A spring closer inside the fridge door has to shut it from anywhere below 80 degrees and let it stand open from 100 degrees up to its stop at 120. You're designing the cam that stays still while the door turns round it. A second cam turns with the door and is pressed down on yours; it will get teeth to match.

Everything is on the hinge axis, with heights from the door's lower edge. The closer's tube is 27 square inside and turns with the door, which opens anticlockwise seen from above. Your cam stands on a plastic thrust washer whose top is at 2. A fixed spindle, 14.95 in diameter, reaches up to 31; from 1 upwards it has a flat 5 from its axis.

The spring presses with 390 N when the door is shut, and gains 8.6 N per mm of lift. It can take 18 mm. Allow for 4 degrees of play in the drive. The closer is greased once, at assembly. Make it for 2,000 fridges a year.

Two opposite teeth share the spring's load, so the moving cam isn't tipped. Each rises 20 over 97 degrees. The shut door already stands 12 degrees up the ramp, which leaves 85; with 4 of play the cams top out at 89, safely past 80. The spring is then squeezed by a further 17.5.

The shut door feels 390 N x 20 mm / 1.69 rad = 4.6 N m before friction. At the teeth's middle radius of 10.6 the ramp climbs at 48 degrees, too steep for greased steel to stick.

Behind the ramp come 8 degrees of level crest and then a gentle fall. With matching crests on the other cam, the door rests level from 89 to 105 degrees, and settles by about 1 on the way to 120.

The round body, 26.4 across, clears the turning tube by 0.3. Its 18 mm of length all grips the spindle's flat. I would cast these twisted faces in 42CrMo4, broach the keyed bore, and harden them against wear.

CAD program (CadQuery, mm):

```python
"""Fixed cam. z = 0 is the top of its round body, 20 above the door's lower edge."""

import math

import cadquery as cq

PIN_D = 14.95
KEY_FLAT = 5
KEY_PLAY = 0.05
CAM_D = 26.4
CAM_BORE = 16
CAM_BASE = 18
LIFT = 20
RAMP = 97
CREST, FALL, BACK_RAMP = 8, 2, 30  # on their level crests and on the fall behind these, the door stays open


def keyed(stock=0):
    """The bore with one flat that keys the closer's spindle; with stock, as it is before broaching."""
    return (
        cq.Sketch()
        .circle(PIN_D / 2 + KEY_PLAY - stock)
        .push([(0, KEY_FLAT + KEY_PLAY - stock + PIN_D / 2)])
        .rect(PIN_D, PIN_D, mode="s")
    )


def twisted_wedge(z, start, rise, turn):
    """A sector that begins at the angle start and turns as it rises."""
    points = [
        (r * math.cos(math.radians(start + a)), r * math.sin(math.radians(start + a)))
        for r, a in ((3, 0), (CAM_D, 0), (CAM_D, 70), (CAM_D, 140), (3, 140))
    ]
    return cq.Workplane("XY", origin=(0, 0, z)).polyline(points).close().twistExtrude(rise, turn)


def cam_teeth():
    """Two teeth, each with a helical ramp, a crest and a short ramp back, standing on z = 0."""
    tooth = (
        cq.Workplane("XZ")
        .moveTo(CAM_BORE / 2 + 0.2, 0)
        .rect((CAM_D - CAM_BORE) / 2 - 0.4, LIFT, centered=False)
        .revolve(RAMP + BACK_RAMP, (0, 0), (0, 1))
        .intersect(twisted_wedge(0, 0, LIFT, RAMP))
        .cut(twisted_wedge(LIFT - 2 * FALL, RAMP + CREST + 2 * BACK_RAMP, 3 * FALL, -3 * BACK_RAMP))
    )
    return tooth.union(tooth.rotate((0, 0, 0), (0, 0, 1), 180))


stock = 0

result = (
    cq.Workplane("XY")
    .circle(CAM_D / 2)
    .extrude(-CAM_BASE)
    .cut(cq.Workplane("XY").placeSketch(keyed(stock)).extrude(-CAM_BASE))
    .union(cam_teeth())
)
```
